Design a drone's spray tank: 16 litres of pesticide or fertiliser, outdoors, 400 a year. Datum: the aircraft's centre in plan, 306 mm below the arms' axes; y to the nose, z up.

M5 fixings:
- leg clamps: x ±178, y ±49 and ±91, z 36, on sides leaning inward 21°
- connector: (178, 28, 36)
- battery plate, 206 wide, y −133 to 112: (±60, −123) and (±60, 103), at z 80
- underneath, from z −40 at the radar to −49 at the pump: pump (−52 and 12, −36 and 12), radar (±42, −148), flow meter (36 and 72, −45)
- tail, four spares: x ±40 at z 20, ±50 at z 62

The filler neck, with a 103.8 mm spigot, is welded on at y 247, z 104. Rubber bushes need a 25 mm outlet hole at y 110 and a 15 mm switch hole at (26, 60). The outlet's stem is 20 mm thick, and its lowest ports open 7.5 mm above the sump's underside. The tank must drain to the outlet, with no more than a few millilitres left.

Full, with 5.8 kg of batteries on top, it pulls 470 N on the clamps at full thrust.

A closed, complex vessel at 400 a year suits rotomoulding, which needs no core and a fairly cheap tool. HDPE resists farm chemicals. The wall is 2.6 mm, and the main outer edges are rounded, to 9 mm on the hull and spout, 5 mm at the sump and 6 mm at the trough, so the powder coats them evenly.

The sides lean 21° to lie against the clamps. A trough in the top takes the battery plate and keeps the packs low. A spout at the nose brings the filler out from under the aircraft. The floor slopes 3° to a sump at the outlet, so almost all the liquid drains. The sump is only 44 mm wide, with its edge rounded to 5 mm: about 4 ml stay in it, below the outlet's ports, and 0.2 ml on the floor in front of it. At 64 mm, with an 8 mm edge, it would keep about 11 ml. The spout's floor falls 5° toward the tail, because a level one would hold 3.5 ml for each millimetre that stands on its rear part, about 25 by 140 mm.

The 25 fixings are self-tapping M5 inserts in closed pockets, 7.2 mm across and 12 mm deep. The wall runs unbroken round each pocket, so a loose insert cannot leak. Eight of them share the 470 N, about 60 N each. The 104 mm filler opening and the two bush holes are cut after moulding.

CAD program (build123d, mm):

```python
"""Tank."""

import functools
import math
from build123d import *

SKID_X = 288
SKID_Z = 20
LEG_Y = 70
LEG_LEAN = 21
SADDLE_UP = 258
SADDLE_FOOT = 18
SADDLE_SCREW = 21
TANK_Z, TANK_WALL, TANK_EDGE, TANK_TOP, TANK_TAIL, TANK_NOSE = 218, 2.6, 9, 116, -208, 196
TANK_SIDE = SKID_X - (TANK_Z - SKID_Z) * math.tan(math.radians(LEG_LEAN)) - (SADDLE_FOOT + 1) / math.cos(math.radians(LEG_LEAN))
TROUGH_W, TROUGH_Z, TROUGH_END = 212, 80, 112
FLOOR_Z, FLOOR_SLOPE, SUMP_Y, SUMP_D = -48, 3, 110, 44  # the sump is narrow, so that little stays below the outlet's ports
SPOUT_Y = 247
SPOUT_R = 68
SPOUT_TOP = 104
SPOUT_FALL = 5  # the spout's floor falls toward the tail, so that it drains
FILLER_TOP = 136
OPENING_D = 104
PLATE_SCREW = (60, -123, 103)
TAIL_INSERTS = ((40, 20), (50, 62))
PUMP_AT, PUMP_SCREW, RADAR_AT, RADAR_SCREW, METER_AT, METER_SCREW = (-20, -12), (32, 24), (0, -148), 42, (54, -45), 18


def sin(angle):
    return math.sin(math.radians(angle))


def cos(angle):
    return math.cos(math.radians(angle))


def tan(angle):
    return math.tan(math.radians(angle))


def four(x, y):
    return [(x, y), (-x, y), (-x, -y), (x, -y)]


def outline(corners, plane=Plane.XY):
    """A flat face through corners (u, v), or (u, v, radius) where they are rounded."""
    if sum(a[0] * b[1] - a[1] * b[0] for a, b in zip(corners, [*corners[1:], corners[0]])) < 0:
        corners = corners[::-1]
    face = Face(Wire.make_polygon([c[:2] for c in corners]))
    for u, v, radius in (c for c in corners if len(c) > 2):
        face = face.fillet_2d(radius, [face.vertices().sort_by_distance((u, v, 0))[0]])
    return face.moved(plane.location)


def round_about_z(profile):
    """The half section of a piece that is round about z, from (radius, z)."""
    return outline(profile, Plane.XZ)


def rod(d, start, end, draft=0):
    """A round bar; with draft it narrows toward its end."""
    way = Vector(end) - Vector(start)
    plane = Plane(origin=start, z_dir=way)
    if draft:
        return Solid.make_cone(d / 2, d / 2 - way.length * tan(draft), way.length, plane)
    return Solid.make_cylinder(d / 2, way.length, plane)


def block(x0, x1, y0, y1, z0, z1):
    return Solid.make_box(abs(x1 - x0), abs(y1 - y0), abs(z1 - z0), Plane((min(x0, x1), min(y0, y1), min(z0, z1))))


def cut(*tools):
    add(list(tools), mode=Mode.SUBTRACT)


def facet(at, bearing, rise):
    """A plane whose outside looks toward that bearing, so many degrees above the level."""
    return Plane(origin=at, z_dir=(cos(rise) * cos(bearing), cos(rise) * sin(bearing), sin(rise)))


def faceted(solid, planes, inset=0):
    for plane in planes:
        solid = solid.split(plane.offset(-inset), Keep.BOTTOM)
    return solid


def rounded_facets(planes, inset, edge=TANK_EDGE):
    core = faceted(block(-400, 400, -400, 400, -200, 300), planes, edge)
    return core.offset_3d([], edge - inset, kind=Kind.ARC)


def both_sides(facets):
    return [facet((side * x, y, z), bearing if side > 0 else 180 - bearing, rise) for (x, y, z), bearing, rise in facets for side in ((1, -1) if x else (1,))]


FLOOR = Plane(origin=(0, 0, FLOOR_Z), x_dir=(1, 0, 0), z_dir=(0, sin(FLOOR_SLOPE), cos(FLOOR_SLOPE)))
TAIL_RISE, CORNER = 3, ((120, TANK_TAIL, 0), -42, 6)
PANEL_DEEP, PANEL_X, PANEL_KNEE = 3, (94, 80), 48  # the sunk panel in the tail: its half widths below and above the dog-leg, and the height where that starts
CHEEK_DEEP, CHEEK_Y, CHEEK_Z = 1, (216, 258), 38  # the dimple in each side of the spout deepens downward and runs out in the top edge, so that the mould draws
SUMP_Z = FLOOR_Z - SUMP_Y * tan(FLOOR_SLOPE) - 14


@functools.cache
def tank_form(inset):
    """The tank's skin, or with an inset the room for the liquid."""
    belt = [((0, TANK_TAIL, 0), -90, TAIL_RISE), CORNER, ((TANK_SIDE, 0, 0), 0, LEG_LEAN), ((TANK_SIDE, 124, 0), 35, 14), ((0, TANK_NOSE, 0), 90, 4)]
    hull = both_sides([*belt, *((at, bearing, -33) for at, bearing, _ in belt), ((0, 0, TANK_TOP), 0, 90), ((0, TANK_TAIL + 5, 96), -90, 66), ((140, -178, 96), -42, 56),
                       ((70, 0, FLOOR_Z + 1), 0, -82)]) + [FLOOR.reverse()]
    nose = [((max(SPOUT_R * cos(a), 0.001) * (a < 90), SPOUT_Y + SPOUT_R * sin(a), SPOUT_TOP - 10), a, 2) for a in (8, 30, 50, 70, 90)]
    spout = both_sides([*nose, ((0, 0, SPOUT_TOP), 0, 90), ((0, 130, 0), -90, 0), ((0, SPOUT_Y + SPOUT_R, 66), 90, -50), ((0, TANK_NOSE, -20), 90, SPOUT_FALL - 90)])
    trough = both_sides([((TROUGH_W / 2 + 4, 0, TROUGH_Z), 0, -14), ((0, TROUGH_END + 4, TROUGH_Z), 90, -14), ((0, 0, TROUGH_Z), 0, -90)])
    (cx, cy, _), bearing, _ = CORNER
    along = Vector(-sin(bearing), cos(bearing), 0)
    start = Vector(cx, cy, 0) + along * 24 - Vector(cos(bearing), sin(bearing), 0) * 7.4
    dimple = [(tuple(start), bearing + 180, -0.8), (tuple(start), bearing - 90, -8), (tuple(start + along * 40), bearing + 90, -8), ((cx, cy, 20), 0, -90)]
    sunk, knee = ((0, TANK_TAIL + PANEL_DEEP, 0), 90, -TAIL_RISE), (PANEL_X[0], TANK_TAIL + PANEL_KNEE * tan(TAIL_RISE), PANEL_KNEE)
    panels = [[sunk, ((PANEL_X[0], TANK_TAIL, 0), 45, -2), (knee, 52, 22)], [sunk, ((PANEL_X[1], TANK_TAIL, 0), 45, -2)]]
    flank = facet(*nose[0]).offset(-CHEEK_DEEP)
    (x0, y0), (x1, y1) = ((flank.origin.X - (y - flank.origin.Y) * tan(8) + CHEEK_DEEP, y) for y in CHEEK_Y)
    cheek = [(tuple(flank.origin), 188, -0.5), ((x0, y0, 60), 233, -1), ((x1, y1, 60), 143, -1), ((x1, y1, CHEEK_Z), 188, -45)]
    with BuildPart() as form:
        add(rounded_facets(hull, inset))
        add(rounded_facets(spout, inset))
        fillet(form.edges(Select.NEW), 3 + inset)
        for panel in panels:
            cut(rounded_facets(both_sides(panel), -inset, 3))
        cut(rounded_facets(trough, -inset, 4))
        fillet(form.edges(Select.NEW), 6 - inset)
        for side in (1, -1):
            cut(rounded_facets(both_sides(dimple)[side < 0::2], -inset, 4), rounded_facets(both_sides(cheek)[side < 0::2], -inset, 3))
        sump = SUMP_D / 2 - inset
        add(Solid.revolve(round_about_z([(0, SUMP_Z + inset), (sump, SUMP_Z + inset, 5 - inset), (sump + 8, SUMP_Z + inset + 30), (0, SUMP_Z + inset + 30)]), 360, Axis.Z).moved(Pos(0, SUMP_Y)))
        fillet(form.edges(Select.NEW), 4 + inset)
    return form.part


def saddle_inserts():
    seats = [leg * Pos(-SADDLE_FOOT, y, SADDLE_UP) for leg in LEGS for y in (-SADDLE_SCREW, SADDLE_SCREW)] + [LOOM * Pos(0, LOOM_SCREW)]
    return [Pos(0, 0, -TANK_Z) * seat * Pos(-1, 0) * Rot(0, 90, 0) for seat in seats]


def plate_screws():
    return [(side * PLATE_SCREW[0], y) for y in PLATE_SCREW[1:] for side in (1, -1)]


def floor_screws():
    """In the tank's floor: pump, radar and flow meter."""
    return ([(PUMP_AT[0] + x, PUMP_AT[1] + y) for x, y in four(*PUMP_SCREW)] + [(RADAR_AT[0] + x, RADAR_AT[1]) for x in (-RADAR_SCREW, RADAR_SCREW)]
            + [(METER_AT[0] + x, METER_AT[1]) for x in (-METER_SCREW, METER_SCREW)])


def tank_inserts():
    """Where each insert sits, its z out of the wall."""
    tail = [Pos(0, TANK_TAIL + PANEL_DEEP, 0) * Rot(90 - TAIL_RISE, 0, 0) * Pos(side * x, z) for x, z in TAIL_INSERTS for side in (1, -1)]
    return saddle_inserts() + [Pos(x, y, TROUGH_Z) for x, y in plate_screws()] + [FLOOR.location * Pos(x, y) * Rot(180, 0, 0) for x, y in floor_screws()] + tail


LEGS = [Pos(side * SKID_X, y, SKID_Z) * Rot(0, 0, 0 if side > 0 else 180) * Rot(0, -LEG_LEAN, 0) for side in (1, -1) for y in (-LEG_Y, LEG_Y)]
LOOM_Y = 4
LOOM_SCREW = 24
LOOM = LEGS[0] * Pos(-SADDLE_FOOT, LEG_Y + LOOM_Y, SADDLE_UP)
OUTLET_D, SWITCH_AT, SWITCH_D = 20, (26, 60), 10
BUSH_WALL = 2.5
INSERT_L = 10
POCKET_D, POCKET_DEPTH, BOSS_FOOT = 7.2, INSERT_L + 2, 2.5  # BOSS_FOOT: the fillet that the melt leaves round each boss


def insert_pocket():
    return rod(POCKET_D, (0, 0, 0), (0, 0, -POCKET_DEPTH))


@functools.cache
def insert_boss():
    """The wall runs on unbroken round each pocket, so no insert can leak."""
    r, end = POCKET_D / 2 + TANK_WALL, -POCKET_DEPTH - TANK_WALL
    with BuildPart() as boss:
        revolve(round_about_z([(0, -1), (r + BOSS_FOOT + 0.5, -1), (r + BOSS_FOOT + 0.5, 0.1 - TANK_WALL), (r, 0.1 - TANK_WALL, BOSS_FOOT), (r, end, TANK_WALL), (0, end)]), Axis.Z)
    return boss.part


@functools.cache
def make_tank():
    with BuildPart() as tank:
        add(tank_form(0))
        cut(tank_form(TANK_WALL))
        add([insert_boss().moved(at) for at in tank_inserts()])
        cut(rod(OPENING_D, (0, SPOUT_Y, SPOUT_TOP - 6), (0, SPOUT_Y, FILLER_TOP)), *[insert_pocket().moved(at) for at in tank_inserts()])
        cut(rod(OUTLET_D + 2 * BUSH_WALL, (0, SUMP_Y, SUMP_Z - 1), (0, SUMP_Y, SUMP_Z + 6)), rod(SWITCH_D + 2 * BUSH_WALL, (*SWITCH_AT, -1), (*SWITCH_AT, 6)).moved(FLOOR.location))
    return tank.part


result = make_tank()
```
